To lock a dividing head's spindle, a screw pushes this plug along an 8.5 mm bore against a hardened steel journal of 27.96 mm. The bore crosses the journal at right angles, with its axis 11 mm to one side of the journal's axis, and when locked the screw's flat 6 mm end stands 17 mm from the plane through the journal's axis, square to the bore. The push is about 4 kN, the plug must never score the journal, it works in oil, and 1,200 are made a year.

Because the bore passes off-centre, the plug can act as a wedge under the journal, which multiplies the screw's push. A flat end would touch only with its edge and mark the journal, so I cut the end hollow to the journal's own 13.98 mm radius. The contact then covers about 43 mm² seen along the bore, and 4 kN gives some 90 MPa.

Free-cutting brass takes that and is much softer than the hardened journal, so any wear falls on the cheap piece. The hollow also keeps the plug from turning, with no key or pin.

It is turned to 8.3 mm, which leaves 0.2 mm of play in the bore, and is 12 mm long at its longest side. The hollow leaves 4.8 mm at the shortest. The back is flat for the screw, with a 0.3 mm chamfer.

The model, in FreeCAD:

```python
"""Lock plug. Its hollow face lies on the journal, which also keeps it from turning.

z runs outward along the bore from the plane through the journal's axis. The plug is drawn slackened,
LOCK_GAP further out than when locked, so its back is at 17.3 instead of 17.
"""

import FreeCAD as App
import Part
from FreeCAD import Vector

FIT = 0.04
JOURNAL = 28
LOCK_DROP = 11
LOCK_GAP = 0.3
PLUG_D, PLUG_AT, PLUG_L = 8.3, 5 + LOCK_GAP, 12

plug_blank = Part.makeCylinder(PLUG_D / 2, PLUG_L, Vector(0, 0, PLUG_AT))
back_edge = max(plug_blank.Edges, key=lambda e: e.CenterOfMass.z)
plug_blank = plug_blank.makeChamfer(0.3, [back_edge])

journal = Part.makeCylinder(
    (JOURNAL - FIT) / 2,
    2 * PLUG_D,
    Vector(-PLUG_D, -LOCK_DROP, LOCK_GAP),
    Vector(1, 0, 0),
)

plug = plug_blank.cut(journal)

result = plug
Part.show(result)
```
